Needed 400 times a year, this lid closes a Ø90 mm hand hole in the top of a robot's turning shoulder and keeps coolant splash off the cables inside. It sits over a flat ring of Ø119 outside, with four M4 threads on a Ø104 circle, and must press a 3 mm closed-cell foam ring down to 2 mm. The arm swings just above, so nothing, screw heads included, may stand more than 10 mm over the ring, and no other load reaches the lid.

The only work here is to hold foam down evenly, and foam pushes back little. A flat disc of 2 mm 5052 sheet does that across the 74 mm between neighbouring screws. I make it Ø118, half a millimetre inside the ring's edge all round, so it never overhangs.

Four 4.5 mm holes on the Ø104 circle leave 4.75 mm of sheet outside them. With 2 mm of foam under it, the lid's top is 4 mm over the ring, which leaves 6 mm for bolt heads.

The laser cuts the outline and holes together. The disc is then tumbled, because hands reach past its edge, and painted.

CAD program (build123d, mm):

```python
"""Turret lid."""

import math
from build123d import *

LEAD = 0.5  # lead-in of seats and spigots
HATCH_LID = (118, 2)
HATCH_PCD = 104
PORT_THREAD = 12
THREAD_PITCH = {3: 0.5, 4: 0.7, 5: 0.8, 6: 1, PORT_THREAD: 1}
CLEARANCE = {3: 3.4, 4: 4.5, 5: 5.5, 6: 6.6}


def polar(radius, angle):
    return radius * math.cos(math.radians(angle)), radius * math.sin(math.radians(angle))


def turned(profile):
    """The half section of a round piece, from points (diameter, z)."""
    return Face(Wire.make_polygon([(d / 2, 0, z) for d, z in profile]))


def circle_of(diameter, count, start=None):
    """Spots on a bolt circle; unless told otherwise they straddle the x axis."""
    return [polar(diameter / 2, (180 / count if start is None else start) + 360 * k / count) for k in range(count)]


BLIND_EXTRA, POINT = 3, math.tan(math.radians(20))  # pitches drilled beyond a blind thread; slope of a carbide drill's point


def mouths(row, lift=0.0):
    return [Location(Plane(p + row.out * lift, z_dir=row.out)) for p in row.points]


def pilot_of(row):
    """Diameter and depth of the drill under a blind thread or a reamed hole."""
    if row.kind == "dowel":
        return round(row.d - 0.2, 1), row.depth + 1.5
    return round(row.d - THREAD_PITCH[row.d], 1), row.depth + BLIND_EXTRA * THREAD_PITCH[row.d]


def cutters(*rows):
    """The room that rows of holes take."""
    solids = []
    for row in rows:
        profile = [(row.d, 0), (row.d, -row.depth), (0, -row.depth)]
        if row.kind in ("tap", "dowel"):
            d, depth = pilot_of(row)
            profile[-1:] = [(d, -row.depth), (d, -depth), (0, -depth - d / 2 * POINT)]
        if row.kind == "seat":
            profile[:1] = [(row.d + 2 * LEAD, 0), (row.d, -LEAD)]
        tool = Solid.revolve(turned([(0, 0), *profile]), 360, Axis.Z)
        solids += [place * tool for place in mouths(row)]
    return solids


def machine(table):
    """Cuts a table of holes into the piece that is being built, one row at a time."""
    for row in table.values():
        add(cutters(row), mode=Mode.SUBTRACT, clean=False)


def disc_blank(diameter, pcd, count, hole=0):
    with BuildSketch() as blank:
        Circle(diameter / 2)
        if hole:
            Circle(hole / 2, mode=Mode.SUBTRACT)
        with Locations(*circle_of(pcd, count)):
            Circle(CLEARANCE[4] / 2, mode=Mode.SUBTRACT)
    return blank.sketch


blank = disc_blank(HATCH_LID[0], HATCH_PCD, 4)
thickness = HATCH_LID[1]
table = None

with BuildPart() as piece:
    extrude(blank, amount=thickness, dir=(0, 0, 1))
    machine(table or {})

result = piece.part
```
